Inside a small linear actuator, one piece has to join the motor to the ball screw and also clamp the inner rings of the screw's bearing pair. Measured from the motor's face, whose boss stands 1 mm out, the 4 mm shaft with a flat ends at 9.7 mm, the screw's M6 × 0.75 thread starts at 11.5 and the rings, 10 mm outside, begin at 16. All of it sits in a 10.5 mm bore with a 3.3 mm access hole at 7.5 mm. It passes 0.71 N m and a pull of 2 kN, and is tightened to 2 N m before the motor goes on; 240 a year.

A separate lock nut and coupling would hardly fit in 15 mm, so one turned piece of 303 stainless does both jobs. It runs from 1.5 to 16 mm, 0.5 clear of the motor's boss, and its end face presses on the rings. At 9.8 mm outside it stays on the inner rings and turns free in the bore.

Flats 8 mm apart at the motor end take the spanner. Where the nut stands once it is tight can't be foreseen, so a keyed lock is no use. Two M2.5 set screws, opposite each other at 13.5 mm, grip the screw's thread at any angle.

The shaft slides into a 4.02 mm bore, and an M3 set screw on its flat carries the torque. That screw sits at 7.5 mm, under the access hole, since it is tightened after the motor is in place.

The part in CadQuery (millimetres):

```python
"""Coupling. The ball screw's lock nut, which also takes the motor's shaft. It is tightened by its flats to 2 N m, and two set screws lock it wherever it then stands."""

import cadquery as cq

MOTOR_SHAFT = 4
MOTOR_FLANGE_L = 16
COLLAR = (5, 10)
COUPLING_THREAD = 5.7
COUPLING_LOCK, COUPLING_LOCK_Z, COUPLING_FLATS, COUPLING_FLATS_Z = 2.5, 13.5, 8, 5.5

end = MOTOR_FLANGE_L
coupling = (
    cq.Workplane("XZ")
    .polyline([
        (MOTOR_SHAFT / 2 + 0.01, 1.5), (4.5, 1.5), (4.9, 1.9), (4.9, end - 0.4), (4.5, end), (3, end),
        (3, end - COUPLING_THREAD), (2.625, end - COUPLING_THREAD),
        (2.625, end - COUPLING_THREAD - 1.2), (MOTOR_SHAFT / 2 + 0.01, end - COUPLING_THREAD - 1.57),
    ])
    .close()
    .revolve(360, (0, 0, 0), (0, 1, 0))
)
shaft_screw = cq.Workplane("YZ", origin=(0, 0, sum(COLLAR) / 2)).circle(3 / 2).extrude(5)
lock_screws = cq.Workplane("YZ", origin=(0, 0, COUPLING_LOCK_Z)).circle(COUPLING_LOCK / 2).extrude(5, both=True)
flats = (
    cq.Workplane("XY")
    .pushPoints([(0, -COUPLING_FLATS / 2 - 1), (0, COUPLING_FLATS / 2 + 1)])
    .box(10, 2, COUPLING_FLATS_Z, centered=(True, True, False))
)

result = coupling.cut(shaft_screw).cut(lock_screws).cut(flats)
```
